- One operator swings a heavy furnace door open and shut by this handle, often in gloves.
- The door turns about a vertical hinge 750 mm to one side of its axis. The handle belongs at mid-height, 430 mm to the other side, with its grip upright: one leg 120 mm above mid-height, one 120 mm below.
- It stands on the door's domed water jacket: 304L skin, 4 mm thick, outer radius 1252 mm. Behind the skin are 20 mm of water at 3 bar, then the door's 8 mm pressure wall, which must not be touched.
- Around the handle the skin slopes by about 20°.
- Pull: under 50 N by estimate, still to be tested.
- The skin stays cool in service.
- Yearly need: 12.

A plain bow of round bar does the job: 20 mm thick for the hand, and bent twice at 30 mm radius. Strength does not set the diameter. With all 50 N on one leg, 90 mm out from the skin, the stress is 50 × 90 / 785 = 6 MPa.

The legs are 240 mm apart, which leaves 180 mm of straight grip. The grip clears the dome by 69 mm, enough for a gloved fist.

A square-cut leg would touch the sloping skin at one edge only, with a gap of over 7 mm at the other. So the legs pass through holes in the skin and are welded all round. Their ends stand about 2 mm into the water at the shallowest point and stop nearly 12 mm short of the pressure wall.

Because the ends are wet and the weld must hold water, the bar is 304L like the jacket. Two bends in bar stock need no tooling of their own at 12 a year.

The model, in build123d:

```python
"""Door handle. The legs' inner ends are on z = 0; z points out of the door, and x up it."""

from build123d import *

BOW_R = 1.5  # bend radius of round bar, in diameters
PULL_SPAN = 240
PULL_Y = (-271, -371)  # the legs' inner ends and the grip's middle, from the front of the furnace's frame with the door shut; minus is outward
PULL_D = 20


def at_y(points, y):
    return [(u, y, v) for u, v in points]


def bent_rod(d, *line, radius=None):
    """Round bar along points (x, z); it starts upright."""
    with BuildLine(Plane.XZ) as path:
        FilletPolyline(*line, radius=radius or BOW_R * d)
    with BuildSketch(Plane(at_y(line, 0)[0])) as section:
        Circle(d / 2)
    sweep(section.sketch, path.line)


def bow_line(span, high):
    return (-span / 2, 0), (-span / 2, high), (span / 2, high), (span / 2, 0)


def bow(span, high, d):
    bent_rod(d, *bow_line(span, high))


with BuildPart() as handle:
    bow(PULL_SPAN, PULL_Y[0] - PULL_Y[1], PULL_D)

result = handle.part
```
